Timber rails and hangers behind a transformer carry its heavy bars and leads. They bolt to the rear clamp beams, which are steel channels, and your part is what they bolt to. Eight per transformer, 960 a year.

Take the underside of the channel's upper flange and that flange's free edge as zero. The timber is 40 mm high and bears on a vertical plane flush with the free edge. Its M12 bolt lies 60 mm below the flange. The channel's web is 73 mm in from the edge, and a nut and washer with the bolt's tail have to fit in front of it.

Allow 0.5 kN on the bolt in any direction, for short-circuit forces between the bars. It is all in oil, inside the tank, and the beam is painted after welding.

A straight strip hung from the flange is enough. It is S355 plate, like the beam it is welded to, cut to outline with its hole.

The strip is 40 mm wide, as much as the timber is high. It runs 80 mm down from the flange: 60 mm to the bolt and 20 mm beyond, so the whole height of the rail has steel behind it. The hole is 13.5 mm, which gives a long timber rail some play when several bolts have to line up.

The worst load pulls outward and bends the strip at its weld: 500 N × 60 mm = 30 N m. With 10 mm of thickness that is 30,000 / 667 = 45 MPa, so it needs no gusset. The 10 mm also leaves 63 mm in front of the web for nut, washer and bolt end.

The model, in build123d:

```python
"""Rail tab.

The origin is the hole's centre, on the face toward the web. y points up, and the flange's underside is at y = 60;
z points toward the timber, and the flange's free edge is at z = 10.
"""

from build123d import *

RISE = 1290
BEAM_H = 185
FLANGE_T = 10
BEAM_Z = 55
UPPER_Z = BEAM_Z + RISE
TOP_Z = UPPER_Z + BEAM_H
CLEAR = {6: 6.6, 10: 11, 12: 13.5, 16: 18, 20: 22, 24: 25}  # holes for screws
RAIL_H = 40
RAIL_Z = 1460
TAB_T = 10
STANDING = (Align.CENTER, Align.MIN)
length = TOP_Z - FLANGE_T - RAIL_Z + RAIL_H / 2
thickness = TAB_T
holes = (0,)

with BuildPart() as p:
    with BuildSketch():
        with Locations((0, -RAIL_H / 2)):
            Rectangle(RAIL_H, length, align=STANDING)
        with Locations(*[(0, y) for y in holes]):
            Circle(CLEAR[12] / 2, mode=Mode.SUBTRACT)
    extrude(amount=thickness)

result = p.part
```
